- Connects a crank to the lever that nods a toy worm's head, on the right flank.
- Datum: the toy's middle plane; distances run outward from it.
- Crank pin: 5 mm across, making full turns at 39 rpm. The free space on it for this link is from the crank's disc at 11.5 mm to another link's eye at 14.3 mm, which is 14.4 mm across.
- Lever pin: 2.6 mm across, parallel to the first and 25.2 mm away. It points inward from a shoulder at 14.3 mm to its tip at 9.6 mm.
- Force along the link: 6 N, push or pull, when a child presses the head.
- Runs dry, in sunlight.
- Yearly number: 30,000.

Both pins leave room below about 14 mm, so the link can be nearly flat: a 1.5 mm plate with an eye at one end and a sleeve at the other. The force is small. Even the narrow end, 1.5 x 4.6 mm, sees only about 5 MPa from 6 N, with the bending from the sleeve's offset, so ABS is enough, and injection moulding gives the bores directly. It must be a UV-stabilised grade, as plain ABS turns brittle in sunlight.

What matters is that the link stays square on its pins. The eye is 2.4 mm wide and the sleeve 3.8 mm long, from 10.3 to 14.1 mm, which uses most of the lever pin. Both bores have 0.2 mm of play, as loose joints would eat into the stride.

The eye is 14.4 mm across. A ring-shaped relief in its inner face brings it down to the plate's 1.5 mm, so it does not sink as it cools. Louvres, a rib and small studs decorate the outer face and all draw with the bores.

The part in OpenSCAD (millimetres):

```openscad
// Right head link.

$fn = 96;

WALL = 1.2;
CORE_DRAFT = 0.6;  // on the sleeve's outside; the bores are straight
PLAY = 0.2;  // on the diameter of a running pin
LEAD_IN = 0.3;
LINK = 25.2;
CRANK_PIN_D = 5;
EYE_D = 14.4;
EYE_WIDTH = 2.4;
HEAD_EYE = 11.7;
LINK_PLATE = 1.5;
SLEEVE_D = 5;
SLEEVE_IN = 10.3;
SLEEVE_OUT = 14.1;
HEAD_LINK_ARM = [[4, -4.6], [21, -3.2], [LINK, -2.3], [LINK, 2.3], [15, 2.7], [13.5, 4], [4, 4.4]];
LOUVRE_BLOCK = [[7.6, 0.9], [16.5, 0.7], [13.3, 3.8], [7, 4.1]];
LINK_RIB = [[7.6, -1.6], [21, -1.2], [21, -0.2], [7.7, -0.3]];
LOUVRES = 3;
LOUVRE_START = 8.2;
LOUVRE_PITCH = 1.9;
NOTCH_PITCH = 2;
LEVER_PIN_D = 2.6;
eps = 0.01;

// A straight hole going up from its mouth at z = 0, with a lead-in there.
module socket(d, depth) {
    rotate_extrude()
        polygon([
            [0, -eps],
            [(d + LEAD_IN) / 2 + eps * tan(27), -eps],
            [d / 2, LEAD_IN / 2 / tan(27)],
            [d / 2, depth + eps],
            [0, depth + eps]
        ]);
}

// A convex polygon drawn up from the height start to the height end, with drafted sides.
module slab(points, start, end, taper) {
    hull() {
        translate([0, 0, start - eps])
            linear_extrude(eps)
                polygon(points);
        translate([0, 0, end - eps])
            linear_extrude(eps)
                offset(delta = -(end - start) * tan(taper))
                    polygon(points);
    }
}

// The sleeve's outside, narrowing from the plate's inner face toward both ends.
module sleeve() {
    seam = SLEEVE_OUT - LINK_PLATE;
    rotate_extrude()
        polygon([
            [0, SLEEVE_IN],
            [SLEEVE_D / 2 - (seam - SLEEVE_IN) * tan(CORE_DRAFT), SLEEVE_IN],
            [SLEEVE_D / 2, seam],
            [SLEEVE_D / 2 - LINK_PLATE * tan(CORE_DRAFT), SLEEVE_OUT],
            [0, SLEEVE_OUT]
        ]);
}

module eye_relief() {
    translate([0, 0, HEAD_EYE - eps])
        linear_extrude(EYE_WIDTH - LINK_PLATE + eps)
            difference() {
                circle(EYE_D / 2 - WALL);
                circle(CRANK_PIN_D / 2 + WALL + 0.1);
            }
}

module louvres() {
    for (k = [0 : LOUVRES - 1])
        translate([LOUVRE_START + LOUVRE_PITCH * k, 0, SLEEVE_OUT + 0.7 - 0.5])
            linear_extrude(0.5 + eps)
                polygon([[1, 1.4], [1.9, 1.4], [0.7, 3.4], [-0.2, 3.4]]);
}

module right_head_link() {
    difference() {
        union() {
            translate([0, 0, SLEEVE_OUT - LINK_PLATE])
                linear_extrude(LINK_PLATE)
                    polygon(HEAD_LINK_ARM);

            // A louvred block along the upper edge, and a rib with studs along the lower
            slab(LOUVRE_BLOCK, SLEEVE_OUT, SLEEVE_OUT + 0.7, 10);
            slab(LINK_RIB, SLEEVE_OUT, SLEEVE_OUT + 0.5, 10);
            for (k = [0 : LOUVRES - 1])
                translate([LOUVRE_START + NOTCH_PITCH * k, -2.9 + 0.1 * k, SLEEVE_OUT])
                    cube([1.1, 1.3, 0.7], center = true);

            // The link's eye and its sleeve
            translate([0, 0, HEAD_EYE])
                cylinder(d = EYE_D, h = EYE_WIDTH);
            translate([LINK, 0, 0])
                sleeve();
        }
        louvres();
        eye_relief();
        translate([0, 0, HEAD_EYE])
            socket(CRANK_PIN_D + PLAY, EYE_WIDTH);
        translate([LINK, 0, SLEEVE_OUT])
            rotate([180, 0, 0])
                socket(LEVER_PIN_D + PLAY, SLEEVE_OUT - SLEEVE_IN);
    }
}

right_head_link();
```
